- Job: one of two supports under the drawer battery of a small indoor transport vehicle.
- Battery: 15 kg, 150 mm long in the direction of travel, 356 mm wide, with a flat underside. One person slides it out forwards. Its own brackets hold it in place.
- Below: a flat steel floor plate, 6 mm thick, in a welded frame. This plate's top is the datum.
- The battery's underside must lie 30 mm above the datum. On its way out it passes over a sensor that stands 22 mm above the datum and starts 14 mm ahead of the battery's front.
- Room along the travel: from 30 mm behind the battery to 14 mm ahead of it.
- Load: 74 N at rest; allow three times that when the battery is dropped in.
- Needed: 400 a year.

The height is the whole task: 30 mm, level, under a battery that slides. Square tube of 30 x 30 x 3 mm gives that height as it comes, so the only work is a saw cut. The battery then passes 8 mm over the sensor.

The rail is 150 mm long, the same as the battery, so it carries it from end to end and stops short of the sensor. The tube's 4 mm corner radii leave a flat 22 mm wide to slide on, with no sharp edge along its sides.

S235 welds readily to the steel floor. At 220 N the 3 mm walls are hardly loaded. Solid bar would do no more and weigh 1.06 kg instead of 0.37 kg. Both ends stay open, so the tube needs no vent hole for welding. It is powder-coated together with the frame.

The part in build123d (millimetres):

```python
"""Battery rail, along x. Its origin is the tube's centre, 15 above the floor plate's top."""

from build123d import *

BODY_R = 500
TUBE = 30
TUBE_WALL = 3
TUBE_R = 4
WELD_VENT, ACCESS_HOLE = 4, 18
BATTERY_L = 150
RIVET_NUT = {5: 7}
RIVET_NUT_HEAD = 2


def through(points, d):
    """Holes along z through the part being built."""
    with Locations(*points):
        Cylinder(d / 2, 2 * BODY_R, mode=Mode.SUBTRACT)


def tube(width, height, wall, r, length):
    """A length of hollow section along x, centred."""
    with BuildPart() as stock:
        with BuildSketch(Plane.YZ):
            RectangleRounded(width, height, r)
            RectangleRounded(width - 2 * wall, height - 2 * wall, r - wall, mode=Mode.SUBTRACT)
        extrude(amount=length / 2, both=True)
    return stock.part


def wall_holes(points, d, height, wall, below=False):
    """Holes through the top or the bottom wall of the tube being built."""
    with Locations(*[(x, y, -height / 2 if below else height / 2) for x, y in points]):
        Hole(d / 2, wall + 1)


length = BATTERY_L
top = ()
access = ()
vent = False

with BuildPart() as member:
    add(tube(TUBE, TUBE, TUBE_WALL, TUBE_R, length))
    for x in top:
        with Locations((x, 0, TUBE / 2)):
            CounterSinkHole(RIVET_NUT[5] / 2, (RIVET_NUT[5] + RIVET_NUT_HEAD) / 2, TUBE_WALL + 1, counter_sink_angle=90)
    for x in access:
        through([(x, 0)], ACCESS_HOLE)
    if vent:
        wall_holes([(0, 0)], WELD_VENT, TUBE, TUBE_WALL, below=True)

result = member.part
```
